The arm of an underwater vehicle turns on an upright rotary actuator. This part joins the actuator's shaft to the welded turret that carries the shoulder.

The datum is the actuator's axis at its top face, with x toward the arm.

- Shaft: six M12 threads on a 100 mm circle, the first 30° off x. Between them, three 10 mm dowel holes on the same circle, the first on x.
- Dowels: three diamond pins, 40 mm long, pressed in flush with the part's top. The upper 20 mm is a round 10.02 mm shank; the lower 20 mm is a 9.94 mm head, relieved toward the axis so that all three enter the shaft.
- Turret cheeks: upright 6061 plates with inner faces at y = ±98 mm, starting at x = −60 mm and running past the part's front. Their top edge is 25 mm above the datum.
- The arm's root reaches back to x = 100 mm.
- A valve block, 56 × 150 mm, hangs below, centred on x = −122 mm, with M10 threads at y = ±50 mm.
- Loads: 1.8 kNm of twist, 2.4 kNm of tipping.
- Sea water. 24 a year.

The part is welded to 6061 cheeks, so it is 6061 too, milled from 25 mm plate to finish flush with their top edge. Its sides are straight from x = −70 to 88 mm, which gives 148 mm of weld on each cheek and leaves 12 mm to the arm's root. Behind that it narrows to a tail just wider than the valve block.

Twist goes through dowels, because screws in clearance holes would slip. Three at 50 mm radius take 1,800 / (3 × 0.05) = 12 kN each, or 60 MPa over 20 mm of grip. Their holes are reamed to 9.98 mm, so the plate holds the dowels when the turret is lifted off.

Six M12 screws take the tipping moment, at about 2 × 2,400 / (6 × 0.05) = 16 kN for the worst. Two 11 mm holes in the tail take the valve block's screws.

CAD program (FreeCAD, mm):

```python
"""Turret plate."""

import math

import FreeCAD as App
import Part
from FreeCAD import Vector

SIDES = (-1, 1)  # starboard, port
CLEAR = {3: 3.4, 6: 6.6, 8: 9, 10: 11, 12: 13.5, 16: 17.5}  # ISO 273 clearance holes


def ring(d, count, start=0):
    angles = [math.radians(start + 360 * k / count) for k in range(count)]
    return [Vector(d / 2 * math.cos(a), d / 2 * math.sin(a), 0) for a in angles]


TURRET_SPOTS = ring(100, 6, 30)
DOWEL = 10
TURRET_DOWELS = ring(100, 3)
DOWEL_PRESS = 0.02
DOWEL_SEAT = DOWEL - DOWEL_PRESS  # reamed so in the plate, which grips the dowel; in the flange it slides
MANIFOLD_X = -122
TURRET_T = 25
MANIFOLD_SPOTS = [Vector(MANIFOLD_X, s * 50, 0) for s in SIDES]
ARM_HALF = 67
SIDE_T = 25
THRUST_T = 4
SHOULDER_PIN = 35
SHOULDER_SHIM = (60, SHOULDER_PIN + 0.4, 2)
TURRET_HALF = ARM_HALF + SIDE_T + THRUST_T + SHOULDER_SHIM[2]


def drill(shape, spots, d, depth):
    return shape.cut([Part.makeCylinder(d / 2, depth, p) for p in spots])


corners = [(-152, -78), (-70, -TURRET_HALF), (88, -TURRET_HALF), (88, TURRET_HALF), (-70, TURRET_HALF), (-152, 78)]
outline = Part.makePolygon([Vector(x, y, 0) for x, y in corners + corners[:1]])
part = Part.Face(outline).extrude(Vector(0, 0, TURRET_T))

# the two upright edges at the narrow end
narrow = [e for e in part.Edges if e.CenterOfMass.x < -151 and abs(e.CenterOfMass.z - TURRET_T / 2) < 0.01]
part = part.makeFillet(15, narrow)

part = drill(part, TURRET_SPOTS, CLEAR[12], TURRET_T)
part = drill(part, TURRET_DOWELS, DOWEL_SEAT, TURRET_T)
part = drill(part, MANIFOLD_SPOTS, CLEAR[10], TURRET_T)

result = part
Part.show(result)
```
